- Supports a plastic glue cartridge that is pressurised to 6 bar and changed by hand.
- Datum: floor of the lower cap, on the tube's axis.
- Cartridge: 49.5 mm outside, 46.5 mm bore, from 0 to 215 mm. A plug's flange rests on its upper rim.
- Lower cap: M55 x 1.5 internal thread from 3 to 15.5 mm.
- Upper cap: M55 x 1.5 from 192.5 to 214.5 mm, with a 57.6 mm skirt below it down to 185.5 mm.
- Screwed home, the caps must just reach the cartridge and the plug. End force 1,020 N.
- Operators hold it with gloved, sometimes sticky hands.
- For 120 machines a year with two each: 240.

A thin plastic cartridge at 6 bar swells, so the tube fits closely: a 50 mm bore leaves 0.25 mm all round and then carries the wall.

I saw it from extruded 6063 tube, 57 mm outside, whose 30 shallow flutes give a grip and cost no machining. Both ends are turned to M55 x 1.5. The flutes end at 15.5 and 192.5 mm, and these shoulders stop the caps. The tube is 214 mm long, 0.5 mm short at each end, so its ends never hold the caps off the cartridge.

The weakest places are the thread reliefs, 52.8 mm in diameter with a 1.4 mm wall. The end force over 226 mm² gives 4.5 MPa, and the pressure a hoop stress of 0.6 x 25 / 1.4 = 11 MPa. Both are low for this alloy. Black anodising protects the threads from wear.

CAD program (FreeCAD, mm):

```python
"""Holder tube, about its own axis. z counts from the ground under the machine: the lower cap's floor, the brief's datum, lies at z = 559.5."""

import math

import FreeCAD as App
import Part
from FreeCAD import Vector

TUBE_D = 57
TUBE_BORE = 50
TUBE_THREAD = 55
TUBE_FLUTES = 30
FLUTED_Z, RELIEF = (575, 752), 2.5  # both caps screw down to the flutes' ends
LOW_CAP_FLOOR = 559.5
CARTRIDGE_L = 215
CARTRIDGE_Z = (LOW_CAP_FLOOR, LOW_CAP_FLOOR + CARTRIDGE_L)
TUBE_Z = (CARTRIDGE_Z[0] + 0.5, CARTRIDGE_Z[1] - 0.5)


def rod(d, z, at=(0, 0)):
    return Part.makeCylinder(d / 2, abs(z[1] - z[0]), Vector(*at, min(z)))


def turned(profile):
    """A solid of revolution about z from (diameter, z) corners."""
    points = [Vector(d / 2, 0, z) for d, z in profile]
    face = Part.Face(Part.makePolygon(points + points[:1]))
    return face.revolve(Vector(0, 0, 0), Vector(0, 0, 1), 360)


TUBE_RELIEF_D = TUBE_THREAD - 2.2

(z0, z1), (f0, f1), d = TUBE_Z, FLUTED_Z, TUBE_THREAD
flutes = []
for i in range(TUBE_FLUTES):
    a = 2 * math.pi * i / TUBE_FLUTES
    r = TUBE_D / 2 + 2.4
    flutes.append(rod(2 * 3, (f0 - 1, f1 + 1), (r * math.cos(a), r * math.sin(a))))
tube = rod(TUBE_D, FLUTED_Z).cut(flutes)
tube = tube.fuse(turned([(0, z0), (d - 1.6, z0), (d, z0 + 0.8), (d, f0 - RELIEF), (TUBE_RELIEF_D, f0 - RELIEF), (TUBE_RELIEF_D, f1 + RELIEF), (d, f1 + RELIEF), (d, z1 - 0.8), (d - 1.6, z1), (0, z1)]))
tube = tube.removeSplitter().cut(rod(TUBE_BORE, (z0 - 1, z1 + 1)))

result = tube.removeSplitter()
Part.show(result)
```
